On each side of a wafer tool's hub stand, the middle leg stands outside the lengthwise rail, and a short member must tie the two together. Measured sideways from the hub's axis, the rail's outer face is at 379.6 mm and the leg's inner face at 464.6 mm; rail and leg are both 50.8 mm wide, and the rail lies 140 to 190.8 mm above the floor. When a fork truck lifts the hub (about 450 kg) by its rails, the leg's sixth of the weight, 75 kg or 740 N, hangs on this member at the leg's axis, 490 mm out; 24 are needed a year.

Lifting is the case that loads this piece. The leg then hangs 110 mm outside the rail's face, and 740 N x 110 mm gives 81 N·m at the inner weld.

A piece of S235 square tube, 50.8 mm with a 2.1 mm wall, has a section modulus of about 6200 mm³, so that moment stresses it to 13 MPa. A closed tube also resists twisting if the leg is knocked fore or aft.

The section equals that of rail and leg. Top and bottom therefore lie flush with the rail's, the other two sides with the leg's, and a weld can run right round each end. Both neighbours are flat and parallel, so two square saw cuts 85 mm apart finish the piece, with no mitre or hole. It is powder coated with the stand after welding.

CAD program (build123d, mm):

```python
"""Hub outrigger. It runs along x from the rail's outer face (x = 0) to the leg; z = 0 is its mid-height, 165.4 above the floor."""

from itertools import pairwise
from math import acos, cos, pi, radians, sin, tan
from build123d import *

SHEET = 1.52
TUBE_L = 50.8
TUBE_WALL = 2.1
TUBE_CORNER = 3
SKIRT_FACE = 498
LEG_MID = (15, 490)
LEG_Y = SKIRT_FACE / cos(pi / 8) * sin(pi / 4) - SHEET - TUBE_L / 2
CUT = Mode.SUBTRACT


def oblong(w, h, r=0, at=(0, 0)):
    return [(at[0] + i * w / 2, at[1] + j * h / 2, r) for i, j in ((-1, -1), (1, -1), (1, 1), (-1, 1))]


def bent_path(points, radii, closed=False):
    """Straights and tangent arcs through corner points; a negative radius is a chamfer of that size."""
    corners = []
    for k, (p, r) in enumerate(zip(points, radii)):
        if not r:
            corners.append((p, None, p))
            continue
        a, b = (points[k - 1] - p).normalized(), (points[(k + 1) % len(points)] - p).normalized()
        half = acos(a.dot(b)) / 2
        if r < 0:
            corners += [(q, None, q) for q in (p - a * r, p - b * r)]
        else:
            corners.append((p + a * (r / tan(half)), p + (a + b).normalized() * (r / sin(half) - r), p + b * (r / tan(half))))
    edges = []
    for this, following in pairwise(corners + corners[:1] if closed else corners):
        if this[1] is not None:
            edges.append(Edge.make_three_point_arc(*this))
        if (following[0] - this[2]).length > 1e-6:
            edges.append(Edge.make_line(this[2], following[0]))
    return Wire(edges)


def outline(points):
    """A closed wire through (u, v) or (u, v, corner radius)."""
    return bent_path([Vector(p[0], p[1]) for p in points], [p[2] if len(p) > 2 else 0 for p in points], closed=True)


def across(axis, at, frame):
    plane = {"x": Plane.YZ.offset(at), "y": Plane.XZ.offset(-at), "z": Plane.XY.offset(at)}[axis]
    plane = Plane(frame * plane.location)
    return plane, -plane.z_dir if axis == "y" else plane.z_dir


def prism(points, start, end, axis="z", mode=Mode.ADD, frame=Location()):
    plane, way = across(axis, start, frame)
    with BuildSketch(plane) as sketch:
        add(Face(outline(points)))
    extrude(sketch.sketch, end - start, dir=way, mode=mode)


def box_tube(length, w, h, start=0, end=0):
    """Along x, with its outer side on y = 0 and its middle on z = 0; start and end are mitres."""
    prism([(0, 0), (length, 0), (length - w * tan(radians(end)), w), (w * tan(radians(start)), w)], -h / 2, h / 2)
    prism(oblong(w, h, TUBE_CORNER, (w / 2, 0)), 0, length, "x", Mode.INTERSECT)
    prism(oblong(w - 2 * TUBE_WALL, h - 2 * TUBE_WALL, TUBE_CORNER - TUBE_WALL, (w / 2, 0)), 0, length, "x", CUT)


with BuildPart() as part:
    box_tube(LEG_MID[1] - LEG_Y - TUBE_L, TUBE_L, TUBE_L)

result = part.part
```
